Four rollers on one side of a linear guide need a holder on the carriage plate. It also takes the drive's push.

Datum: u along travel from the carriage's middle, v from the plate's back toward the barrel, w from the rail's centre plane.
- Rollers: 15.8 mm across on a 5 mm wide rim, 12 mm across the hubs, 9 mm wide with discs, centred at v 11, w 24.5. Those at u ±73 run on the track at v 4.5, those at ±38 on v 17.5, both at w 18. Axes lie at 45 degrees. Pins: 5.83 x 16 mm.
- Rail: side at w 21, with a 45 degree groove to w 16.5 centred at v 11.
- Plate: 187 mm long; M4 threads at u ±23.5, ±52.5, ±87.5, w 28; full-length rib 1.2 mm high, inner face at w 35.8.
- Drive bracket: 84 x 10 mm, face at w 38, three M5 screws at u 0 and ±16, v 6.5; 600 N, 1.7 kN in a jam.
- End blocks pass at v 22.5.

Each roller carries up to 1.1 kN; together they push outward with 1.6 kN. Yearly need: 600.

The section is constant apart from pockets and holes, so the shoe is extruded in 6063, sawn to 187 mm and milled. It is 21.5 mm deep, 1 mm clear of the end blocks. A nose reaches into the rail's groove to w 17.1, leaving 0.6 mm, and gives the pins metal on the rail side.

Each roller has a pocket 9.2 mm wide, with 0.2 mm of side play. The pin is pressed into a 5.8 mm hole on both sides. The shorter support bears on 1.9 mm of the pin, past its 0.3 mm chamfer, and takes about 600 N, or 54 MPa. A 3 mm hole behind each pin lets a punch drive it out.

A groove bears on the plate's rib. Over 187 x 1.2 mm, the 1.6 kN of outward force is about 7 MPa, so the six M4 screws need not hold it by friction. Their heads sink into 10 mm bores from the barrel side.

A notch 85 mm long takes the bracket, with three M5 threads 9 mm deep.

CAD program (FreeCAD, mm):

```python
"""Fixed shoe. X is the brief's u, Y is v - 48.5 and Z is -w."""

import FreeCAD as App
import Part
from FreeCAD import Vector

AXIS_Z = 48  # over the underside of the drive bracket
DIE_R = 0.4  # least corner radius of the extrusions
CLEAR = {2: 2.4, 3: 3.4, 4: 4.5, 5: 5.5, 6: 6.6}  # clearance holes
PITCH = {2: 0.4, 3: 0.5, 4: 0.7, 5: 0.8, 6: 1}
YOKE_BOTTOM = 37.5
VEE_Y = -37.5
WIRE_OFF = 6.5
WIRE_Z = 18
CARRIAGE_L, CARRIAGE_W, LOAD_FACE, PLATE_BACK = 187, 84, -62, -48.5
SHOE_BACK, SHOE_KNEE_Y, SHOE_KNEE_Z, SHOE_INNER = -27, -40.5, 30, 22
SHOE_NOSE_Z, SHOE_NOSE_W = 17.1, 5
FLUTES, FLUTE_W, FLUTE_DEPTH = (-41.7, -43.2, -44.7, -46.2), 0.5, 0.3
SHOE_SCREWS = (-87.5, -52.5, -23.5, 23.5, 52.5, 87.5)  # one on either side of each roller
SHOE_SCREW_Z = {1: 32.5, -1: -28}  # by side; this shoe is side -1
SHOE_SEAT = -37.3
SHOE_BORE = 10
STOP_Z, STOP_W, STOP_H = 35.8, 1.8, 1.2  # rib on the plate that backs the fixed shoe against the rollers' spreading force
SHOE_GROOVE_W, SHOE_GROOVE_DEPTH = STOP_W + 1, STOP_H + 0.3
ROLLER_D = 15.8
RACE_W = 8
PIN_HOLE, PIN_DRILL, KNOCK_OUT_D = 5.8, 5.6, 3
PIN_L = 16
PIN_START = 6.8
PIN_LEAD = 0.6
DISC_T = 0.5
ROLLER_POCKET = (ROLLER_D + 1, RACE_W + 2 * DISC_T + 0.2, ROLLER_D / 2 + 0.3, 3.2)  # length, width, depth behind the pin, corner radius
ROLLER_Z = WIRE_Z + WIRE_OFF
ROLLERS = [(-73, 1), (-38, -1), (38, -1), (73, 1)]  # u, and 1 on the outer raceway or -1 on the inner
YOKE_SHIM_T = 0.5
BRACKET_TOP = YOKE_BOTTOM + YOKE_SHIM_T
BRACKET_T = AXIS_Z - BRACKET_TOP
BRACKET_SCREWS, BRACKET_THREAD, NOTCH_L = [(u, -42) for u in (-16, 0, 16)], 9, 85


def roller_axis(side, track):
    return Vector(0, -track, side)


def roller_plane(u, side, track):
    """The middle plane of a roller; its normal is the pin, pointing into the shoe."""
    return App.Placement(Vector(u, VEE_Y, side * ROLLER_Z),
                         App.Rotation(Vector(0, 0, 1), roller_axis(side, track)))


def shoe_section(side):
    """The upper (side 1) or lower (side -1) roller shoe: one extrusion."""
    top, root = CARRIAGE_W / 2, SHOE_NOSE_W / 2 + SHOE_INNER - SHOE_NOSE_Z
    outline = [(PLATE_BACK, top), (PLATE_BACK, SHOE_INNER), (VEE_Y - root, SHOE_INNER),
               (VEE_Y - SHOE_NOSE_W / 2, SHOE_NOSE_Z), (VEE_Y + SHOE_NOSE_W / 2, SHOE_NOSE_Z),
               (VEE_Y + root, SHOE_INNER), (SHOE_BACK, SHOE_INNER), (SHOE_BACK, SHOE_KNEE_Z), (SHOE_KNEE_Y, top)]
    start = -CARRIAGE_L / 2
    points = [Vector(start, y, side * z) for y, z in outline]
    body = Part.Face(Part.makePolygon(points + points[:1])).extrude(Vector(CARRIAGE_L, 0, 0))
    corners = [e for e in body.Edges
               if abs(e.CenterOfMass.y - SHOE_BACK) < 0.01 and e.Length > CARRIAGE_L / 2]
    body = body.makeFillet(DIE_R, corners)
    for y in FLUTES:
        body = body.cut(Part.makeBox(CARRIAGE_L, FLUTE_W, 2 * FLUTE_DEPTH,
                                     Vector(start, y - FLUTE_W / 2, side * top - FLUTE_DEPTH)))
    groove_z = side * (STOP_Z + SHOE_GROOVE_W / 2)
    return body.cut(Part.makeBox(CARRIAGE_L, 2 * SHOE_GROOVE_DEPTH, SHOE_GROOVE_W,
                                 Vector(start, PLATE_BACK - SHOE_GROOVE_DEPTH, groove_z - SHOE_GROOVE_W / 2)))


def drill_depth(size, thread):
    return thread + 2 * PITCH[size]


def tapped(size, thread):
    """The room of a blind tapped hole, down from z = 0."""
    core, drill = size - PITCH[size], drill_depth(size, thread)
    return Part.makeCylinder(size / 2, thread, Vector(0, 0, -thread)).fuse(
        Part.makeCylinder(core / 2, drill, Vector(0, 0, -drill)))


def shoe(side, screw_hole):
    """Each pocket nests its roller within the pin's lead-in; a punch drives the pin out again from behind."""
    length, width, depth, corner = ROLLER_POCKET
    pocket = Part.makeBox(length, width, depth + ROLLER_D, Vector(-length / 2, -width / 2, -ROLLER_D))
    pocket = pocket.makeFillet(corner, [e for e in pocket.Edges if e.BoundBox.ZLength > 1])
    pin_seat = Part.makeCylinder(PIN_HOLE / 2, PIN_L + 1 - PIN_LEAD, Vector(0, 0, -PIN_L - 1)).multiFuse([
        Part.makeCylinder(PIN_DRILL / 2, PIN_LEAD, Vector(0, 0, -PIN_LEAD)),
        Part.makeCylinder(KNOCK_OUT_D / 2, PIN_L)])
    pin_seat.translate(Vector(0, 0, PIN_L - PIN_START))

    body = shoe_section(side)
    for u, track in ROLLERS:
        body = body.cut(pocket.transformed(roller_plane(u, side, -track).toMatrix()))
        body = body.cut(pin_seat.transformed(roller_plane(u, side, track).toMatrix()))
    for u in SHOE_SCREWS:
        top, down = Vector(u, SHOE_BACK, SHOE_SCREW_Z[side]), Vector(0, -1, 0)
        body = body.cut(Part.makeCylinder(SHOE_BORE / 2, SHOE_BACK - SHOE_SEAT, top, down))
        body = body.cut(Part.makeCylinder(screw_hole / 2, SHOE_BACK - PLATE_BACK + 1, top, down))
    return body


piece = shoe(-1, CLEAR[4])
piece = piece.cut(Part.makeBox(NOTCH_L, 2 * -LOAD_FACE, BRACKET_T,
                               Vector(-NOTCH_L / 2, LOAD_FACE, -BRACKET_TOP - BRACKET_T)))
for u, y in BRACKET_SCREWS:
    place = App.Placement(Vector(u, y, -BRACKET_TOP), App.Rotation(Vector(1, 0, 0), 180))
    piece = piece.cut(tapped(5, BRACKET_THREAD).transformed(place.toMatrix()))

result = piece.removeSplitter()
Part.show(result)
```
